A locking bolt fastens tooling to a perforated welding table from one side only. Inside its sleeve, this part is turned to push three hardened balls outwards, so that they catch under the table plate. Depths are measured from the sleeve's open end.

- The sleeve has an M8 thread down to 19 mm, and a plain 6.2 mm bore from 26 to 62 mm.
- The balls are 6.5 mm across, with centres at depth 51.8 mm. Locked, the centres stand 5.3 mm from the axis. One and a half turns back, they must be free to sink to 4.2 mm.
- Ball centres must never be pushed beyond 6.6 mm, where they would load the lips that retain them.
- A removable 2 mm pin crosses the bore at depth 41 mm, its axis 3.4 mm off centre. It must stop the part one and a half turns back.
- Drive: fingers, about 1.5 N m, or a 6 mm hexagon key, up to 5 N m.
- Yearly need: 3,000.

The balls must move quickly to release, yet be pressed hard when locked. One cone cannot do both: at 20 degrees to the axis, 1.5 turns of M8 move them only 1.875 x tan 20° = 0.68 mm, and 1.1 mm is needed. So the tip has a 45 degree nose, from 2.4 to 4.4 mm across, and then the 20 degree cone for tightening.

Behind the cone the shank is 6 mm thick. Even pushed fully between the balls, it brings their centres to 3 + 3.25 = 6.25 mm, short of the lips.

A recess 4.6 mm across and 9 mm long clears the cross pin. Its lower shoulder meets the pin 1.5 turns back.

The knurled knob is 24 mm across, with a broached socket for the key. The socket's pilot hole runs 2 mm deeper, for the chips. At 5 N m the 6.4 mm undercut below the knob sees 16 x 5,000 / (π x 6.4³) = 97 MPa of shear.

The part is turned from 42CrMo4, which lets the cone be hardened against the balls, and then blackened.

The part in CadQuery (millimetres):

```python
"""Bolt screw, drawn locked. Z points to the knob, and Z = 0 lies 34 mm deep in the sleeve: depth = 34 - Z."""

from math import cos, radians, sin, sqrt, tan
import cadquery as cq

M8 = 8
M8_PITCH = 1.25
DRILL_POINT = radians(118 / 2)
PLATE_T = 10
HOLE_D = 16
STOP_T = 6
EDGE = 1
KNURL_D = 24
KNOB_H = 15
KNOB_Z = 44
KEY, KEY_L, KEY_HOLE_D, KEY_HOLE_L = 6.1, 6, 6.2, 8  # socket in the knob for a hexagon key 6
RELIEF_W = 3
BALL_D = 6.5
BALL_OUT = 5.3
PIN_D, PIN_Z = 6, 20  # the pin is too thin to force the balls onto their lips
TIP_D, KNEE_D, CONE = 2.4, 4.4, 20  # a steep nose brings the balls out quickly, the slim cone draws them tight
UNDERCUT_D = 6.4
KEEPER_D = 2
KEEPER_X = 3.4
KEEPER_Z = -7
RECESS_D, RECESS_L, UNLOCK = 4.6, 9, 1.5 * M8_PITCH  # the screw's recess meets the spring pin 1.5 turns back
RECESS_Z = KEEPER_Z - UNLOCK - sqrt((KEEPER_D / 2) ** 2 - (KEEPER_X - PIN_D / 2) ** 2)
BALL_Z = -STOP_T - PLATE_T - sqrt((BALL_D / 2) ** 2 - (HOLE_D / 2 - BALL_OUT) ** 2)  # on the hole's far edge
APEX_Z = BALL_Z - (BALL_OUT * cos(radians(CONE)) - BALL_D / 2) / sin(radians(CONE))
KNEE_Z, CONE_Z = (APEX_Z + d / 2 / tan(radians(CONE)) for d in (KNEE_D, PIN_D))
TIP_Z = KNEE_Z - (KNEE_D - TIP_D) / 2


def drilled(d, depth):
    """The room that a twist drill leaves below the origin: depth at full size, and its point."""
    return (
        cq.Workplane("XZ")
        .polyline([(0, -depth - d / 2 / tan(DRILL_POINT)), (d / 2, -depth), (d / 2, 0), (0, 0)])
        .close()
        .revolve(360, (0, 0, 0), (0, 1, 0))
    )


knob = (
    cq.Workplane("XY", origin=(0, 0, KNOB_Z))
    .circle(KNURL_D / 2)
    .extrude(KNOB_H)
    .edges("%CIRCLE")
    .chamfer(EDGE)
)
shank = (
    cq.Workplane("XZ")
    .polyline([
        (0, TIP_Z), (TIP_D / 2, TIP_Z), (KNEE_D / 2, KNEE_Z), (PIN_D / 2, CONE_Z),
        (PIN_D / 2, RECESS_Z), (RECESS_D / 2, RECESS_Z),
        (RECESS_D / 2, RECESS_Z + RECESS_L), (PIN_D / 2, RECESS_Z + RECESS_L),
        (PIN_D / 2, PIN_Z - EDGE), (M8 / 2, PIN_Z),
        (M8 / 2, KNOB_Z - RELIEF_W), (UNDERCUT_D / 2, KNOB_Z - RELIEF_W), (UNDERCUT_D / 2, KNOB_Z), (0, KNOB_Z),
    ])
    .close()
    .revolve(360, (0, 0, 0), (0, 1, 0))
)
socket = (
    cq.Workplane("XY", origin=(0, 0, KNOB_Z + KNOB_H))
    .polygon(6, KEY / cos(radians(30)))
    .extrude(-KEY_L)
)
screw = (
    knob.union(shank)
    .cut(socket)
    .cut(drilled(KEY_HOLE_D, KEY_HOLE_L).translate((0, 0, KNOB_Z + KNOB_H)))
)

result = screw
```
